A small tracked robot needs a cross wall in its steel hull, to carry the power electronics. The battery stands in front of it and the drives behind. Sizes are across from the centreline, seen from the rear, and up from the ground.
- Side walls at ±185 hold it. The floor's top is at 108, and the ledges above start at 354.
- Eight boxed units, 1.7 kg in all, sit on the rear face, each on two M4 screws: (−122, 190/334), (122, 190/334), (−83/−13, 150), (13/91, 150), (−172/−108, 140), (108/172, 140), (4/64, 180) and (−30/30, 208).
- A circuit board stands on M3 standoffs at (±45, 245/305).
- Two cable ways take 30 mm grommets at (±30, 333).
- Nobody can reach the front face once the battery is in.
- 100 a year.

The wall has to hold light units and be serviced from one side only. A flat plate does that, so it is laser-cut from S235, which can be welded straight to the steel side walls.

It measures 370 × 246 mm and fills the space between walls, floor and ledges. The sixteen unit holes are 5.4 mm, for self-clinching M4 nuts. With the battery in place no spanner gets to the front, so loose nuts wouldn't do.

The board's four standoffs screw into threads in the plate itself. At 3 mm thickness an M3 thread has six turns, enough for a circuit board. The two 30 mm cable ways sit high on the wall, above the board. There are no bends: the welds along both sides hold the plate straight, and 1.7 kg of electronics hardly loads it.

The part in CadQuery (millimetres):

```python
"""Bulkhead."""

import cadquery as cq

HULL_Y = 190
HULL_SIDE_T = 5
HULL_T = 3
HULL_IN = HULL_Y - HULL_SIDE_T
BELLY_Z, HULL_TOP = 105, 359
WAY_D = 30
WAY_Y = 30
WAY_Z = 333
VEHICLE_HOLES = (45, 30)
VEHICLE_AT = (0, 275)
UNITS = {"Track drive": (130, 96, 34), "Main contactor": (56, 44, 58), "Main fuse": (64, 26, 26), "Branch fuses": (50, 44, 26), "Drive fuses": (50, 44, 26), "Charge fuse": (46, 22, 20),
         "Radio receiver": (46, 28, 14), "Computer": (220, 170, 62), "Arm controller": (300, 230, 150), "Router": (110, 80, 26), "Converter 24 V": (130, 76, 36), "Converter 12 V": (130, 76, 36),
         "CAN converter": (70, 40, 22), "Terminal block": (90, 40, 30), "Lidar interface": (70, 50, 26), "Load fuses": (60, 36, 26)}
UNIT_EAR = 14
BULKHEAD_UNITS = [("Track drive", -122, 262, 90), ("Track drive", 122, 262, 90), ("Main contactor", -48, 150, 0), ("Main fuse", 52, 150, 0), ("Branch fuses", 140, 140, 0),
                  ("Drive fuses", -140, 140, 0), ("Charge fuse", 34, 180, 0), ("Radio receiver", 0, 208, 0)]
CLINCH = {3: (4.2, 6.3, 1.5), 4: (5.4, 7.9, 2), 5: (6.4, 8.7, 2)}  # self-clinching nuts: hole, body, height


def plus(a, b):
    return (a[0] + b[0], a[1] + b[1])


def corners(x, y):
    return [(a * x, b * y) for a in (-1, 1) for b in (-1, 1)]


def both_sides(half):
    """An outline's points on +x, then their mirror images."""
    return [*half, *[(-p[0], *p[1:]) for p in half[::-1]]]


def unit_holes(name):
    return [(way * (UNITS[name][0] + UNIT_EAR) / 2, 0) for way in (-1, 1)]


def unit_screws(units):
    return [(cq.Location((x, y, 0), (0, 0, 1), angle) * cq.Location((*hole, 0))).toTuple()[0][:2] for name, x, y, angle in units for hole in unit_holes(name)]


def make_bulkhead():
    return (
        cq.Workplane("XY")
        .polyline(both_sides([(HULL_IN, BELLY_Z + HULL_T), (HULL_IN, HULL_TOP - HULL_SIDE_T)]))
        .close()
        .extrude(-HULL_T)
        .pushPoints([(-WAY_Y, WAY_Z), (WAY_Y, WAY_Z)])
        .hole(WAY_D)
        .pushPoints(unit_screws(BULKHEAD_UNITS))
        .hole(CLINCH[4][0])
        .pushPoints([plus(VEHICLE_AT, p) for p in corners(*VEHICLE_HOLES)])
        .hole(3)
    )


result = make_bulkhead()
```
